- Holds a spring hose reel on the side wall of a drum, bore radius 1,660 mm, in a tunnelling shield.
- The reel's flat foot is 240 mm wide and starts at radius 1,450. It lies against the bracket's rear face, and runs out to radius 1,700 through a window in the drum. The window is wider than the bracket, and its front edge is flush with that face.
- The foot has four M16 threads, 30 mm deep, at radii 1,490 and 1,600, 85 mm to each side of the centreline. Bolts enter from the front.
- Reel: 75 kg, its middle about 130 mm behind the bracket. Allow 1.5 kN more for someone stepping on it.
- The hoses leave in a fixed plane, so the reel must not sag.
- Wet surroundings; 4 needed a year.

Stiffness matters more than strength here, and one thick plate is cheaper than a thin one with gussets. I take 40 mm mild steel, flame-cut and welded to the drum along its curved outer edge. The fillet goes on the front. At the rear the reel's foot covers the seam, so the edge is bevelled there and the weld ground flush.

The inner edge is 240 mm wide, like the reel's foot, and the plate spreads to about 390 mm at the drum to give a long weld. Four 17.5 mm clearance holes match the foot's threads. An M16 × 65 bolt then passes 40 mm of plate and leaves 25 mm in the thread.

Reel and foot load together make 2.2 kN at 130 mm, or 0.29 kN m. On the drum's side wall that twists the plate: on 240 × 40² / 3 it is under 3 MPa, so the plate hardly moves.

The model, in OpenSCAD:

```openscad
// Reel bracket.

$fn = 96;

GAP = 0.1;  // fit-up gap of a curved seam; the fitter grinds flame-cut edges to it
CLEAR_16 = 17.5;  // clearance hole
DRUM_R = 1660;
BRACKET_T = 40;
BRACKET_W = 400;
REEL_R = 1700;
REEL_FOOT = [250, 240];
REEL_BOLT_X = [-210, -100];
REEL_BOLT_Y = 85;
eps = 0.1;

function mirrored(half) = concat(
    half,
    [for (i = [len(half) - 1 : -1 : 0]) [half[i][0], -half[i][1]]]
);

// That outline, trimmed to the drum's bore.
module against_drum(points) {
    intersection() {
        polygon(points);
        circle(r = DRUM_R - GAP, $fn = 1440);
    }
}

// Through holes along z.
module holes(d, points, t) {
    for (p = points)
        translate([p[0], p[1], -eps])
            cylinder(d = d, h = t + 2 * eps);
}

REEL_HOLES = [for (x = REEL_BOLT_X, way = [-1, 1]) [x, way * REEL_BOLT_Y]];

module bracket() {
    difference() {
        linear_extrude(height = BRACKET_T)
            against_drum(mirrored([
                [REEL_R - REEL_FOOT[0], REEL_FOOT[1] / 2],
                [DRUM_R, BRACKET_W / 2]
            ]));
        translate([REEL_R, 0, 0])
            holes(CLEAR_16, REEL_HOLES, BRACKET_T);
    }
}

bracket();
```
